This piece joins a manipulator's shoulder drum to the roll drive of the upper arm. One is needed. All heights are measured down the arm from the drum's axis.

- Drum: 166 mm diameter, with a flat at 76.5. The flat has eight M6 threads on a 46 mm circle, the first 22.5° off the drum's axis, and two 8 mm dowels 24 mm either side of centre, across that axis.
- Roll bearing: its inner ring has a 64 mm spigot that ends at 95.5. The M6 screws come up through it. Two 6 mm dowels, 24 mm either side of centre along the drum's axis, carry torque.
- Seal: 112 × 122 × 4 mm, from 111.5 to 115.5.
- The rotating arm tube, 132 mm across, starts at 117.5.
- A cable tube of 18 mm outside and 16 mm bore starts at 80.
- Loads: 350 N m of bending, 300 N m of torque.

Almost every interface is round about the arm's axis, so I turn the saddle from 6061 bar and mill only the holes and the drum's seat. For one piece this needs no special tooling.

The seat follows the drum with 1.5 mm of clearance on its radius, so that only the flat bears. The sides run up round the drum, and 10.5 mm radii in the corners let an ordinary cutter pass from both sides. These radii set the clearance: with 0.3 mm they would foul the sharp edges of the drum's flat by 0.1 mm, and the flat wouldn't seat. With the seat's radius at 84.5 mm, the edges stop 1.3 mm short of them.

The floor is 21 mm thick between flat and bearing side, with a 2 mm recess that centres the bearing. Bending loads the worst screw with about 4 × 350 / (8 × 0.046) = 3.8 kN. The 6 mm dowels are pressed into the floor; the drum's 8 mm dowels slip in.

A skirt with a 5 mm wall holds the seal and stops at 117, half a millimetre before the turning tube. The cable tube has a 15.5 mm long seat.

The part in CadQuery (millimetres):

```python
"""Shoulder saddle."""

import cadquery as cq
from math import sqrt

SLIP, PRESS = 0.05, 0.02  # what a pilot is under its bore, and a seat under the ring that is pressed into it
BOND = 0.03  # play of the drum's dowels in their holes
DOWEL = (8, 20)
PIN_CIRCLE, PIN_D = 48, 6  # hardened dowels, pressed into the output piece, that reach through bearing ring and flexspline
NECK_COUNT, NECK_CIRCLE, NECK_FIRST, NECK_CLEAR = 8, 46, 22.5, 6.6
RACE_W = 16
NOSE = 64
POT_ROOM = 4
RECESS = 2
DRUM_D = 166
DRUM_FLAT = 76.5
NECK_DOWELS = [(0, -24), (0, 24)]
ROLL_D = 132
FLOOR = 97.5
WING = 49
SKIRT = 122
TUBE_D = 18
HARNESS_WALL = 1
TUBE_FROM = 80
EDGE = 0.5

rim = FLOOR + RACE_W + POT_ROOM - 0.5
recess = FLOOR - RECESS
outer, skirt, nose = ROLL_D / 2, SKIRT / 2, NOSE / 2
seat = (TUBE_D + SLIP) / 2
bore = TUBE_D / 2 - HARNESS_WALL
lip = (seat - bore) / 3

# The turned piece, with lead-in chamfers on its square outside corners
saddle = (
    cq.Workplane("XZ")
    .polyline([
        (bore, WING),
        (outer, WING),
        (outer, rim - EDGE),
        (outer - EDGE, rim),
        (skirt + EDGE, rim),
        (skirt, rim - EDGE),
        (skirt, FLOOR),
        (nose + EDGE, FLOOR),
        (nose, FLOOR - EDGE),
        (nose, recess),
        (seat + EDGE, recess),
        (seat, recess - EDGE),
        (seat, TUBE_FROM),
        (bore + lip, TUBE_FROM),
        (bore, TUBE_FROM - lip),
    ])
    .close()
    .revolve(360, (0, 0), (0, 1))
)

# The seat of the drum, whose axis runs along X
r = DRUM_D / 2 + 1.5  # keeps the corner radii clear of the sharp edges of the drum's flat
flat = sqrt(r * r - DRUM_FLAT ** 2)
above_flat = cq.Workplane("XY", origin=(0, 0, DRUM_FLAT)).box(
    2 * DRUM_D, 4 * flat, 20, centered=(True, True, False)
)
drum = (
    cq.Workplane("YZ", origin=(-DRUM_D / 2, 0, 0))
    .circle(r)
    .extrude(DRUM_D)
    .cut(above_flat)
    .edges("|X")
    .edges(">Z")
    .fillet(10.5)
)
saddle = saddle.cut(drum)

# For the screws and dowels in the drum's flat, and the dowels of the gear set
depth = FLOOR - DRUM_FLAT
result = (
    saddle.copyWorkplane(cq.Workplane("XY", origin=(0, 0, DRUM_FLAT)))
    .polarArray(NECK_CIRCLE / 2, NECK_FIRST, 360, NECK_COUNT)
    .circle(NECK_CLEAR / 2)
    .cutBlind(depth)
    .pushPoints(NECK_DOWELS)
    .circle((DOWEL[0] + BOND) / 2)
    .cutBlind(depth)
    .pushPoints([(-PIN_CIRCLE / 2, 0), (PIN_CIRCLE / 2, 0)])
    .circle((PIN_D - PRESS) / 2)
    .cutBlind(depth)
)
```
